This is the fixed jaw of a clamp for flask necks of 10 to 30 mm, centred 46 to 54 mm ahead of its pivot. From the pivot's vertical axis: a stem's 4.9 mm spigot, 4 mm long, joins 8.5 mm behind; the moving jaw's tongue, 4 mm thick and 7 mm round, turns on a 3 mm pin at mid-height; 17 mm ahead, an M4 stud crosses toward the moving jaw, with a 7 mm spring around it that seats 2.5 mm to this jaw's side. The moving jaw presses with a single prong at mid-height, and the neck must not tilt. Overtightened by hand, the stud pulls 250 N, which puts 85 N on the neck. Soft sleeves of 3.2 mm bore, 25 mm long, protect the glass. Steam and splashes; 300 a year.

One prong faces this jaw at mid-height, so two prongs, 9 mm above and below it, stop the neck from tilting. They form a U of 3.6 mm round bar, over which the 3.2 mm sleeves stretch and stay, and their tips curve inward round the neck.

The U is stressed most where it leaves the arm. Each side takes 42 N about 24 mm ahead, which twists the bar with 110 MPa; with the bending added, the combined stress is near 200 MPa. Cast 304 would be about to yield, so I use 420 stainless, which can be hardened.

Curved prongs, arm and head in one piece call for investment casting. The head is 10 mm high with a 4.6 mm slot, which gives the tongue 0.3 mm on each side between 2.7 mm cheeks. Drilled afterwards are the 3.1 mm pivot hole, a 5 mm socket for brazing in the stem, and the M4 hole through the 4.5 mm arm.

CAD program (FreeCAD, mm):

```python
"""Fork jaw. The fixed jaw with the head; origin on the pivot."""

import FreeCAD as App
import Part
from FreeCAD import Vector

HEAD_BACK = 8.5
HEAD_H = 10
SLOT_H = 4.6
SLOT_BACK = 4
PIN_HOLE = 3.1
ARM_Y = (-7, -2.5)
ARM_H = 9
STUD_X = 17
FORK = (26, -4.2, 0)  # root of the two prongs
FORK_ANGLE = -10
FORK_R = 9
FORK_L = 10.5
FORK_PRONG = (3.6, 50, 27)

X = Vector(1, 0, 0)
Y = Vector(0, 1, 0)
Z = Vector(0, 0, 1)


def disc(d, center, normal):
    return Part.Face(Part.Wire(Part.makeCircle(d / 2, center, normal)))


def prong(d, radius, arc):
    """A round-tipped prong that leaves the origin along x and curves toward y."""
    pivot = Vector(0, radius, 0)
    body = disc(d, Vector(), X).revolve(pivot, Z, arc)
    end = Part.makeSphere(d / 2, Vector(), X, 0, 90, 360).rotated(pivot, Z, arc)
    return body.fuse(end)


cast = False

tip, root = prong(*FORK_PRONG), FORK[0]

head = Part.makeBox(
    HEAD_BACK + 5, 5 - ARM_Y[0], HEAD_H, Vector(-HEAD_BACK, ARM_Y[0], -HEAD_H / 2)
)
head = head.makeFillet(2.5, [
    e for e in head.Edges
    if e.BoundBox.ZLength > HEAD_H - 0.1 and e.BoundBox.YMin > 5 - 0.1
])

arm_points = [
    (0, -ARM_H / 2),
    (root - 4, -ARM_H / 2),
    (root + 1, -2),
    (root + 1, 2),
    (root - 4, ARM_H / 2),
    (0, ARM_H / 2),
]
arm_wire = Part.makePolygon([Vector(x, ARM_Y[0], z) for x, z in arm_points + arm_points[:1]])
arm = Part.Face(arm_wire).extrude(Vector(0, ARM_Y[1] - ARM_Y[0], 0))

bend = disc(FORK_PRONG[0], Vector(FORK_R, 0, FORK_R), -X).revolve(
    Vector(FORK_R, 0, 0), -Y, 180
)
parts = []
for z in (-FORK_R, FORK_R):
    parts.append(Part.makeCylinder(FORK_PRONG[0] / 2, FORK_L - FORK_R, Vector(FORK_R, 0, z), X))
    parts.append(tip.translated(Vector(FORK_L, 0, z)))
fork = bend.multiFuse(parts)
fork = fork.rotated(Vector(), Z, FORK_ANGLE).translated(Vector(*FORK))

slot = Part.makeBox(10, 10, SLOT_H, Vector(-SLOT_BACK, -SLOT_BACK, -SLOT_H / 2))

jaw = head.fuse(arm).fuse(fork).cut(slot)

if not cast:
    pin_hole = Part.makeCylinder(PIN_HOLE / 2, 2 * HEAD_H, Vector(0, 0, -HEAD_H))
    socket = Part.makeCylinder(5 / 2, HEAD_BACK - SLOT_BACK, Vector(-HEAD_BACK, 0, 0), X)
    socket_end = Part.makeCone(5 / 2, 0, 0.3 * 5, Vector(-SLOT_BACK, 0, 0), X)
    stud_hole = Part.makeCylinder(2, -2 * ARM_Y[0], Vector(STUD_X, 0, 0), -Y)  # M4
    jaw = jaw.cut(pin_hole).cut(socket.fuse(socket_end)).cut(stud_hole)

result = jaw.removeSplitter()
Part.show(result)
```
